A propeller motor's turning bell needs a top that joins its shaft, its steel ring and the propeller. Heights count from the motor's mounting face.

- Shaft: 5.03 mm seat above a 7.6 mm flange whose face is at 15. A nut on the shaft clamps propeller and cap onto that flange.
- Propeller hub: 13 mm across, seated at 18.5.
- Steel ring: bore 25.2 mm, outside 27.8, top face at 14; it is pressed on.
- Fourteen magnets, 3.8 mm wide, line the ring from 6 to 13 and need even spacing.
- Fixed coils reach up to 14.45, within 10 mm of the axis.
- Speed 29,000 rpm, torque 0.175 N m. The coils need cooling air, and mass must be low.
- 12,000 a year, used outdoors.

Ring and shaft must share one axis at 29,000 rpm, so the ring's spigot and the shaft bore are turned in one chucking. The spigot is 25.25 mm across, a press fit in the ring, and enters it by 2 mm.

The underside lies at height 15, on the shaft's flange and 0.55 mm above the coils. The hub is solid up to 18.5, so the nut's pull goes straight down through it.

Fourteen windows open the crown to air and save mass. The spokes between them are 1.1 mm wide. At their inner ends the torque puts 24 N on the fourteen, or 1.7 N each. Even as a cantilever 4.4 mm long, a spoke sees 27 MPa at its thinnest, which aluminium 7075-T6 carries with ease.

Below, fourteen notches 3.9 mm wide are milled in the skirt. The magnets' ends enter them by 1 mm, which spaces the magnets for bonding.

The model, in build123d:

```python
"""Bell cap."""

import math
from build123d import *

STATOR_Z = 6
LAMINATION, LAMINATIONS = 0.35, 20
STATOR_H = LAMINATION * LAMINATIONS
POLES = 14
MAGNET_W = 3.8
RING_D = 27.8
RING_Z = 5
RING_H = 9
SPIGOT_D, SKIRT_BORE, SKIRT_Z = 25.25, 23.6, 12  # pressed into the ring
CAP_UNDER, CAP_RIM, CAP_SHOULDER, CAP_CROWN, PROP_SEAT = 15, 15.4, 16.1, 17.8, 18.5
SPOKE_W, WINDOW_IN, WINDOW_OUT, WINDOW_CORNER = 1.1, 7.3, 11.7, 1.05
NOTCH_W = MAGNET_W + 0.1
SHAFT_D = 5
HUB_D = 13


def sin(degrees):
    return math.sin(math.radians(degrees))


def cos(degrees):
    return math.cos(math.radians(degrees))


def turned(profile):
    """The half section (r, z) of a round piece."""
    with BuildSketch(Plane.XZ) as section:
        Polygon(*profile, align=None)
    return section.sketch


def window_outline():
    """One window of the bell cap, about the x axis."""
    pitch = 180 / POLES
    apex = SPOKE_W / 2 / sin(pitch)
    with BuildSketch() as window:
        Polygon((apex, 0), (apex + 20 * cos(pitch), -20 * sin(pitch)), (apex + 20 * cos(pitch), 20 * sin(pitch)), align=None)
        Circle(WINDOW_OUT, mode=Mode.INTERSECT)
        Circle(WINDOW_IN, mode=Mode.SUBTRACT)
        fillet(window.vertices().group_by(Axis.X)[-1], WINDOW_CORNER)
        fillet(window.vertices().group_by(Axis.X)[0], WINDOW_CORNER)
    return window.sketch


bore, rim, ring_top = SHAFT_D / 2, RING_D / 2, RING_Z + RING_H
with BuildPart() as cap:
    revolve(turned([(bore, CAP_UNDER + 0.3), (bore, PROP_SEAT), (HUB_D / 2, PROP_SEAT), (HUB_D / 2, CAP_CROWN), (rim - 1.2, CAP_SHOULDER), (rim, CAP_RIM), (rim, ring_top),
                    (SPIGOT_D / 2, ring_top), (SPIGOT_D / 2, SKIRT_Z + 0.3), (SPIGOT_D / 2 - 0.3, SKIRT_Z), (SKIRT_BORE / 2, SKIRT_Z), (SKIRT_BORE / 2, CAP_UNDER),
                    (bore + 0.3, CAP_UNDER)]), Axis.Z)
    with BuildSketch(Plane.XY.offset(CAP_UNDER)):
        with PolarLocations(0, POLES):
            add(window_outline())
    extrude(amount=PROP_SEAT - CAP_UNDER, mode=Mode.SUBTRACT)
    with BuildSketch(Plane.XY.offset(SKIRT_Z)):  # notches that space the magnets
        with PolarLocations(SKIRT_BORE / 2 + 0.5, POLES):
            Rectangle(2.4, NOTCH_W)
    extrude(amount=STATOR_Z + STATOR_H - SKIRT_Z, mode=Mode.SUBTRACT)

result = cap.part
```
